Two parallel rods guide the carriage that pulls a casting off its die. Design the rod, 80 a year.

They lie 100 mm apart, centre to centre, one on each side of an air cylinder with a body 75.5 mm square, which must not touch them. The end brackets are aluminium, 20 mm thick, with their inner faces 370 mm apart. They will be bored to suit your rod, and must come off again when bushes are changed.

The carriage runs on dry composite bushes, also chosen to suit, and moves 100 mm twice for every casting, day and night. The pull is off-centre and tries to tilt the carriage, which puts a bending couple of up to 61 N m on each rod. Release agent, water and aluminium dust settle on the rods, and nobody will oil them.

Dry bushes need a hard, smooth surface that does not rust, so I start from hardened, hard-chromed shafting and leave its running surface as bought.

The cylinder limits the diameter: from a rod's centre to the cylinder's side there are 50 - 37.75 = 12.25 mm. A 20 mm rod leaves 2.25 mm of air. Its section modulus is 785 mm³, so the full 61 N m gives 78 MPa, which is little for this steel.

At 380 mm the rod is 10 mm longer than the gap between the brackets, and enters a seat 5 mm deep in each. The seats carry the side load, and the screws only pull the rod home.

Each end is faced and has an M8 thread, 18 mm deep, in the core, which stays soft enough to tap. With one screw at each end the brackets come off easily. A small chamfer leads the rod into seats and bushes.

The model, in build123d:

```python
"""Guide rod."""

from build123d import *

PITCH = {3: 0.5, 4: 0.7, 5: 0.8, 6: 1, 8: 1.25, 10: 1.5, 12: 1.75, 16: 2, 24: 3}  # ISO 261, coarse
LEAD_IN = 0.5  # chamfer at seats and on turned edges
SLIDE_Y = (-297, 113)
END_T = 20
GUIDE_ROD_D = 20
ROD_SEAT = 5
GUIDE_THREAD = (8, 18)
GUIDE_ROD_L = SLIDE_Y[1] - SLIDE_Y[0] - 2 * (END_T - ROD_SEAT)
HIGH = (Align.CENTER, Align.CENTER, Align.MAX)
UP = (0, 0, 1)
DOWN = (0, 0, -1)


def facing(way, points):
    """Places on a face that looks that way."""
    return Locations(*[Plane(point, z_dir=way).location for point in points])


def on_top(z, points, way=UP):
    return facing(way, [(x, y, z) for x, y in points])


def drilled(d, depth):
    Cylinder(d / 2, depth, align=HIGH, mode=Mode.SUBTRACT)


def tapped(d, depth):
    """A blind thread; the tap drill goes three pitches further."""
    drilled(d, depth)
    drilled(round(d - PITCH[d] + 0.01, 1), depth + 3 * PITCH[d])


def length_of(steps):
    return sum(length for _, length in steps)


def is_groove(steps, k, side):
    return 0 < k < len(steps) - 1 and steps[k][1] <= 4 and all(side * (steps[j][0] - steps[k][0]) > 1 for j in (k - 1, k + 1))


def contour(steps, side=1):
    """Radius and height along turned steps (diameter, length), outside (1) or inside (-1), with a lead-in at each free edge."""
    points, z = [], 0
    for k, (d, length) in enumerate(steps):
        ends = []
        for j, at, way in ((k - 1, z, 1), (k + 1, z + length, -1)):
            free = not 0 <= j < len(steps) or side * (d - steps[j][0]) > 2 * LEAD_IN and not is_groove(steps, j, side)
            ends += [(d / 2 - side * LEAD_IN, at), (d / 2, at + way * LEAD_IN)][::way] if free else [(d / 2, at)]
        points, z = points + ends, z + length
    return points


def turned(outside, inside=None):
    """A turned body that stands on z = 0."""
    with BuildSketch(Plane.XZ) as section:
        Polygon(*contour(outside), *(contour(inside, -1)[::-1] if inside else [(0, length_of(outside)), (0, 0)]), align=None)
    revolve(section.sketch, axis=Axis.Z)


with BuildPart() as rod:
    turned([(GUIDE_ROD_D, GUIDE_ROD_L)])
    for z, way in ((0, DOWN), (GUIDE_ROD_L, UP)):
        with on_top(z, [(0, 0)], way):
            tapped(*GUIDE_THREAD)

result = rod.part
```
